This part closes a delivery robot's chassis on top and carries its electronics. Datum: the robot's middle from above; (x right; y rear), mm.

M5 threads below, all level: side walls (±112; −101, −13, 75), cross wall (±40, ±160; 106), mast feet (±176; 135, 153).

On top: 12 mm shell posts, M5 (±80; −184), (±150; 80, 152). Lidar bracket, M5 (±52; −118, −82). Computer, M5 (−85, −15; −46, 90). Power board, M3 (14.5, 109.5; −51.5, 91.5). Control board, M3 (±35.5; −205.5, −158.5). Boards stand 9.5 up.

Motor cables, whose plugs need 25 mm holes, rise at (±76; −150). Leave free: the wheels, beyond x ±150 for y −50 to 50; and the leads behind y 122, within x ±130.

Each mast foot pushes 540 N fore and aft. Dry. 1,000 a year.

All supports are level and the walls below give the stiffness, so a flat sheet is enough: 2.5 mm S235, laser-cut and zinc-plated, without a bend.

The outline follows what it must reach. It is 256 mm wide between the wheels and tapers to the front. Behind the wheels two wings run out to x = ±197, over the mast feet and the outer posts. Between the wings it ends at y = 120, which leaves the leads their way up.

The masts load it in its own plane, where sheet is strong. Two screws share 540 N at each foot: 270 / (5 x 2.5) = 22 MPa of bearing pressure.

Walls, feet and posts get 5.5 mm clearance holes. Computer and lidar bracket get holes for clinched M5 nuts, and the boards for clinched standoffs, so they can be changed from above. Two 25 mm holes pass the plugs.

CAD program (CadQuery, mm):

```python
"""Electronics deck."""

import cadquery as cq

SHEET = 2.5  # flat steel; its threads are self-clinching nuts and standoffs
M5_CLEAR = 5.5
NUT_HOLE = 6.4
STANDOFF_HOLE = 4.2
GROMMET_HOLE = 25
DECK_Z = 140
SIDE_X = 128
SIDE_Y = -13
SIDE_SCREWS = [(s * (SIDE_X - 16), SIDE_Y + y) for s in (-1, 1) for y in (-88, 0, 88)]
CROSS_Y = 122
CROSS_SCREWS = [(x, CROSS_Y - 16) for x in (-160, -40, 40, 160)]
REAR_POST = (150, 152)
POSTS = [(s * x, y) for x, y in ((80, -184), (150, 80), REAR_POST) for s in (-1, 1)]  # the shell posts
POST_D = 12
DECK_HOLES = [(-76, -150), (76, -150)]
COMPUTER_AT = (-50, 22)
COMPUTER_SCREWS = [(x, y) for x in (-35, 35) for y in (-68, 68)]
POWER_AT, POWER_BOARD = (62, 20), (104, 152)
CONTROL_AT, CONTROL_BOARD = (0, -182), (80, 56)
BOARD_EDGE = 4.5  # from a board's edge to its holes
LIDAR_Y = -100
LIDAR_FEET = [(x, y) for x in (-52, 52) for y in (-18, 18)]
INNER_X = 199
SIDE_T = 3
SKIN_X = INNER_X + SIDE_T
MAST_Y = 144
FOOT_W = 34
FOOT_SCREW_X = 26
FOOT_SCREW_YS = (-9, 9)
SIDES = (-1, 1)


def mirrored(half):
    """The corners of a symmetric outline from those of its right half."""
    return half + [(-u, v, radius) for u, v, radius in reversed(half)]


def shifted(points, *origins):
    return [(x + u, y + v) for x, y in origins for u, v in points]


def board_holes(size):
    return [(a * (size[0] / 2 - BOARD_EDGE), b * (size[1] / 2 - BOARD_EDGE)) for a in SIDES for b in SIDES]


FOOT_SCREWS = [(s * (SKIN_X - FOOT_SCREW_X), MAST_Y + y) for s in SIDES for y in FOOT_SCREW_YS]
STANDOFFS = shifted(board_holes(POWER_BOARD), POWER_AT) + shifted(board_holes(CONTROL_BOARD), CONTROL_AT)
DECK_NUTS = shifted(COMPUTER_SCREWS, COMPUTER_AT) + shifted(LIDAR_FEET, (0, LIDAR_Y))

inner, outer, rear = REAR_POST[0] - POST_D, SKIN_X - 5, MAST_Y + FOOT_W / 2 + 2
corners = mirrored([(88, -220, 10), (SIDE_X, -140, 10), (SIDE_X, 66, 6), (outer, 66, 10), (outer, rear, 6), (inner, rear, 6), (inner, CROSS_Y - 2, 10)])

deck = (
    cq.Workplane("XY", origin=(0, 0, DECK_Z))
    .polyline([(x, y) for x, y, _ in corners])
    .close()
    .extrude(SHEET)
)
for radius in (6, 10):
    spots = [(x, y) for x, y, r in corners if r == radius]
    deck = (
        deck.edges("|Z")
        .filter(lambda e: (round(e.Center().x, 3), round(e.Center().y, 3)) in spots)
        .fillet(radius)
    )

deck = (
    deck.faces(">Z")
    .workplane(origin=(0, 0, 0))
    .pushPoints(SIDE_SCREWS + CROSS_SCREWS + FOOT_SCREWS + POSTS)
    .hole(M5_CLEAR)
    .pushPoints(DECK_NUTS)
    .hole(NUT_HOLE)
    .pushPoints(STANDOFFS)
    .hole(STANDOFF_HOLE)
    .pushPoints(DECK_HOLES)
    .hole(GROMMET_HOLE)
)

result = deck
```
